The arm carries motion from a powered hip or knee to the leg link of a child's exoskeleton.

- Datum: joint axis, and the gear case's inner face at z = 0. Z points away from the leg.
- Shaft flange: 16 mm pilot ending at z = 30, six M4 on a 40 mm circle. The arm also clamps a bearing's inner ring, 50 to 55 mm across, top at z = 28.
- Fixed parts below: a ring up to z = 31, from R29 to R40.5; the case, R41.
- Fixed part above: the drive's cover, from z = 39.5.
- Stops: z = 31 to 37, R30.5 to R38.7, meeting the arm 14 mm either side of its middle with 1.3 kN.
- Link: a 15.96 mm wide eye on an 8 mm fore-and-aft pin, 81 mm from the axis at z = 10. A six-lobed locking sleeve, 20 mm over its lobes, slides in one side. The eye runs from z = 0 to 24 and ends 9 mm above the pin; the fork must stop its tilt at 12° outward and 15° inward.
- Angle sensor at z = 39.9, reading a 6 x 3 mm magnet on the axis.
- A slot guard needs three M3 threads on the 40 mm circle. Its three tabs, 8 mm wide and 2.5 mm thick, lie flush in the arm's top from R15.5 outward.
- Load: 35 Nm about the joint; 154 N along the leg, 197 mm inboard of the pin.
- 160 a year.

The link's pin lies 21 mm below the fixed ring's top, so the arm must pass over the drive and then step down. I mill it in one piece from 7075-T6; a joint at the step would sit where the bending is high.

The blade runs from z = 31.5 to 39 and is 28 mm wide, so its flanks meet the stops squarely. Its middle lies 25 mm outside the pin, so the sideways moment is 154 × 0.222 = 34 Nm. With 28 × 7.5² / 6 = 263 mm³ that gives 130 MPa. The 35 Nm about the joint bends the blade edgewise, and over 7.5 × 28² / 6 = 980 mm³ it adds 36 MPa. The worst corner sees 166 MPa, a third of the alloy's yield of about 500 MPa.

A round foot of 53 mm passes inside the fixed ring and presses on the bearing's inner ring. The step down begins 61 mm from the axis, clear of the case.

The fork is 36 mm wide with R13.5 ears about 10 mm thick. One holds the pin; the other has the lobed socket, with 3.5 mm of metal outside the lobes. The magnet sits flush in the top, 0.9 mm under the sensor.

The part in CadQuery (millimetres):

```python
"""Output arm."""

import math
import cadquery as cq

CLEAR = {3: 3.4, 4: 4.5, 5: 5.5, 6: 6.6}
SINK = 2.24  # head of an ISO 10642 screw, in diameters
LEAD_IN = 0.3
ROLLER_WIDTH = 5
ROLLER_Z = 23
ROLLER_TOP = ROLLER_Z + ROLLER_WIDTH
CUTTER_ROOM = 3.2
NECK = 28
PILOT = 16
PILOT_TOP = 30
FLANGE_PCD = 40
ARM_SCREWS = [(FLANGE_PCD / 2 * math.cos(math.radians(a)), FLANGE_PCD / 2 * math.sin(math.radians(a))) for a in range(30, 360, 60)]
HUB_R, HUB_FOOT_R, HUB_FILLET, BLADE_Z, MAGNET = 28, 26.5, 1, (31.5, 39), (6, 3)
SHUTTER_TAB = (15.5, 8, 2.5)
SHUTTER_PLAY = 0.2
SHUTTER_SCREWS = [(FLANGE_PCD / 2 * math.cos(math.radians(a)), FLANGE_PCD / 2 * math.sin(math.radians(a))) for a in (-120, 0, 120)]
HINGE_X = -81
HINGE_Z = 10
HINGE_PIN = 8
EAR_R = 13.5
FORK_WIDTH = 36
FORK_GAP = 16
CRANK_X = (-61, -69)
FORK_ROOT = 11.3
FORK_TOP = 20
FORK_RELIEF = 0.3
EAR_BLEND = 8
CRANK_BLEND = 4
SLEEVE_CORE = 15
SLEEVE_LOBES = (6, 4, 1.6)
SLEEVE_FIT = 0.04
TOOTH_RING = (11.5, 20)


def pad(x0, x1, y0, y1, z0, z1, radius):
    return (
        cq.Workplane("XY", origin=((x0 + x1) / 2, (y0 + y1) / 2, z0))
        .rect(abs(x1 - x0), abs(y1 - y0))
        .extrude(z1 - z0)
        .edges("|Z")
        .fillet(radius)
    )


def arm_plan():
    neck, fork = NECK / 2, FORK_WIDTH / 2
    half = [(0, neck), (CRANK_X[0] - 2, neck), (CRANK_X[1], fork), (HINGE_X - EAR_R, fork)]
    corners = half + [(x, -y) for x, y in half[::-1]]
    return (
        cq.Sketch()
        .polygon(corners + corners[:1])
        .circle(HUB_R)
        .clean()
        .vertices()
        .filter(lambda v: HINGE_X < v.Center().x < 0)
        .fillet(8)
        .reset()
    )


def sleeve_spline(play=0):
    """The sleeve's section, or with play its socket."""
    count, width, root = SLEEVE_LOBES
    core = SLEEVE_CORE / 2 + play
    return (
        cq.Sketch()
        .circle(core)
        .parray((TOOTH_RING[1] - width) / 2, 0, 360, count)
        .circle(width / 2 + play)
        .reset()
        .clean()
        .vertices()
        .filter(lambda v: abs(v.Center().Length - core) < 0.001)
        .fillet(root - play)
        .reset()
    )


FORK_SLOT = (-FORK_GAP / 2, FORK_GAP / 2 + FORK_RELIEF)


def fork_step(z0, z1):
    """Above it the fork's root stands back; its edge stops the link's outward tilt."""
    return pad(CRANK_X[1], HINGE_X, *FORK_SLOT, z0, z1, CUTTER_ROOM)


(under, top), (inner, outer), fork, foot, crown = BLADE_Z, CRANK_X, FORK_WIDTH / 2, HINGE_Z - EAR_R, HINGE_Z + EAR_R
side = (
    cq.Workplane("XZ")
    .moveTo(HUB_R, under)
    .lineTo(inner + CRANK_BLEND, under)
    .tangentArcPoint((inner, under - CRANK_BLEND), relative=False)
    .lineTo(inner, foot + 10)
    .lineTo(inner - 10, foot)
    .lineTo(HINGE_X, foot)
    .threePointArc((HINGE_X - EAR_R, HINGE_Z), (HINGE_X, crown))
    .lineTo(outer - EAR_BLEND, crown)
    .tangentArcPoint((outer, crown + EAR_BLEND), relative=False)
    .lineTo(outer, top - 6)
    .lineTo(outer + 6, top)
    .lineTo(HUB_R, top)
    .close()
    .extrude(HUB_R, both=True)
)
plan = cq.Workplane("XY", origin=(0, 0, foot)).placeSketch(arm_plan()).extrude(top - foot)
hub_foot = cq.Workplane("XY", origin=(0, 0, ROLLER_TOP)).circle(HUB_FOOT_R).extrude(under - ROLLER_TOP)
part = (
    side.intersect(plan)
    .union(hub_foot)
    .edges("%CIRCLE")
    .filter(lambda e: abs(e.radius() - HUB_FOOT_R) < 0.01 and e.Center().z > under - 0.01)
    .fillet(HUB_FILLET)
)

# fork and hinge
hinge = cq.Workplane("XZ", origin=(HINGE_X, 0, HINGE_Z))
part = (
    part.cut(pad(HINGE_X + FORK_ROOT, HINGE_X - 2 * EAR_R, *FORK_SLOT, foot, top, CUTTER_ROOM))
    .cut(fork_step(FORK_TOP, top))
    .cut(hinge.circle(HINGE_PIN / 2).extrude(fork))
    .cut(hinge.placeSketch(sleeve_spline(SLEEVE_FIT / 2)).extrude(-fork))
)

# pilot bore with its lead-in
pilot = (
    cq.Workplane("XZ")
    .polyline([
        (PILOT / 2 + LEAD_IN, ROLLER_TOP),
        (PILOT / 2, ROLLER_TOP + LEAD_IN),
        (PILOT / 2, PILOT_TOP + 1),
        (0, PILOT_TOP + 1),
        (0, ROLLER_TOP),
    ])
    .close()
    .revolve(360, (0, 0, 0), (0, 1, 0))
)
part = part.cut(pilot)

# magnet and screws
part = (
    part.faces(">Z")
    .workplane(origin=(0, 0, top))
    .hole(MAGNET[0] + 0.1, MAGNET[1])
    .pushPoints(ARM_SCREWS)
    .cskHole(CLEAR[4], 4 * SINK, 90)
    .pushPoints(SHUTTER_SCREWS)
    .hole(3)
)

# shutter tabs
start, width, depth = SHUTTER_TAB
tab = pad(
    start - SHUTTER_PLAY, HUB_R + 4,
    -width / 2 - SHUTTER_PLAY, width / 2 + SHUTTER_PLAY,
    top - depth, top,
    CUTTER_ROOM + SHUTTER_PLAY,
)
for x, y in SHUTTER_SCREWS:
    part = part.cut(tab.rotate((0, 0, 0), (0, 0, 1), math.degrees(math.atan2(y, x))))

result = part
```
